- Ties an upright hydraulic ram to a cross beam, so that the slender ram can't bow sideways.
- Datum: the ram's axis, at the height of the beam's hole.
- Ram tube: steel, 50 mm outside and 40 mm inside, with a honed bore. The piston's highest position is 195 mm below the datum.
- Beam: 10 mm thick, its near face 71 mm in front of the axis, with one 11 mm hole. It is bolted on from the front after the rams are in.
- Load: the ram pushes 15.3 kN; allow 0.5 kN sideways at this point.
- Dry indoor air.
- Two to a machine, 600 a year.

The lug only bridges 46 mm between beam and tube, and 0.5 kN hardly stresses it. Its size follows from the joints at its ends.

It is a block 40 mm wide, laser cut from 20 mm S355 plate, which welds well to the tube. One end is a saddle of 50 mm diameter that wraps about 94 degrees of the tube and gives a weld along its edges. Welding can pull a honed bore out of round, but in work the piston stays well below this place. It passes here only when it is put in from the top, after the welding, so the bore is gauged here first.

The other end bears flat on the beam. An M10 thread, 19 mm deep, is tapped into the middle of that face and leaves 5 mm of steel above and below. One screw from the front then closes the joint, with no nut to hold behind the beam.

The part in CadQuery (millimetres):

```python
"""Ram lug.

The origin is on the ram's axis at the lug's lower face, 10 below the brief's datum; z points up and the beam lies toward -y.
"""

from math import radians, tan
import cadquery as cq

BACK = 197  # this and the next five lines put the beam's near face, MAST_Y, 71 in front of the ram's axis, RAM_Y
BULK_T = 8
CH_D = 102
STAGGER = 20
MAST_Y = BACK + BULK_T
RAM_Y = MAST_Y + STAGGER + CH_D / 2
TUBE_D = 50
COARSE = {3: 0.5, 4: 0.7, 5: 0.8, 6: 1, 8: 1.25, 10: 1.5, 12: 1.75, 16: 2}


def blind_threads(body, m, points, depth, pitch=None):
    """Tapped holes, drilled three pitches deeper than the thread."""
    pitch = pitch or COARSE[m]
    core, deep = (m - pitch) / 2, depth + 3 * pitch
    hole = [(0, 0), (m / 2, 0), (m / 2, depth), (core, depth), (core, deep), (0, deep + core / tan(radians(59)))]
    for p in points:
        body = body.cut(cq.Workplane("XY", origin=p).polyline(hole).close().revolve(360, (0, 0, 0), (0, 1, 0)))
    return body


lug = (
    cq.Workplane("XY")
    .moveTo(-20, MAST_Y - RAM_Y)
    .lineTo(20, MAST_Y - RAM_Y)
    .lineTo(20, -17)
    .lineTo(-20, -17)
    .close()
    .extrude(20)
    .cut(cq.Workplane("XY").circle(TUBE_D / 2).extrude(20))
)

result = blind_threads(lug, 10, [(0, MAST_Y - RAM_Y, 10)], 19)
```
